- Ring that holds the outer ring of a rotary axis's main bearing and carries a brake on top.
- Datum: the axis; z = 0 is the bearing's upper face.
- Bearing: outer ring 240 outside, 211 inside.
- Housing: bore 290 above the bearing; its face lies at z = -0.3 and has twelve M10 threads on 264.
- A lock nut turns inside: 210 across, up to z = 26.
- Brake: 288 outside, seated on this ring by the same twelve screws. It must grip a shaft journal that starts at z = 30.
- Brake torque: 4,000 N m, passed to the housing.
- Greased, closed room.
- Six a year.

The ring is a spacer and a clamp at once. It must lift the brake past z = 30, where the journal begins, so it is 35 high. The brake then also clears the lock nut by 9.

The bore of 220 leaves 5 round the nut and still laps the bearing's outer ring by 10. The outside is 288, like the brake, and drops into the housing with 1 mm of room all round.

As the housing's face lies 0.3 low, the ring presses only on the bearing. All the torque therefore passes through that contact, at a radius of about 115. Twelve M10 screws at 40 kN, with a coefficient of 0.1, hold 12 x 40 x 0.1 x 0.115 = 5.5 kN m, against 4.

I turn it from C45, so both faces come parallel, and drill twelve holes of 11 in a jig. The edges get 1 mm chamfers.

The model, in CadQuery:

```python
"""C retainer. The bearing's upper face, z = 0 in the brief, lies at z = 445 here."""

import cadquery as cq

LEAD_IN = 1                         # chamfer on spigots, seats and bores
CLAMP_PCD = 264
C_BEARING_Z = 420
C_CLAMP_Z = 480
CLEAR = {3: 3.4, 4: 4.5, 5: 5.5, 6: 6.6, 8: 9, 10: 11, 12: 13.5, 14: 15.5, 16: 17.5, 20: 22}

C_BEARING = (180, 240, 25)
C_LEDGE = C_BEARING_Z + C_BEARING[2]

ring = (
    cq.Workplane("XY", origin=(0, 0, C_LEDGE))
    .circle(288 / 2)
    .circle(220 / 2)
    .extrude(C_CLAMP_Z - C_LEDGE)
    .edges("%CIRCLE")
    .chamfer(LEAD_IN)
    .faces(">Z")
    .workplane(origin=(0, 0, C_CLAMP_Z))
    .polarArray(CLAMP_PCD / 2, 0, 360, 12)
    .hole(CLEAR[10])
)

result = ring
```
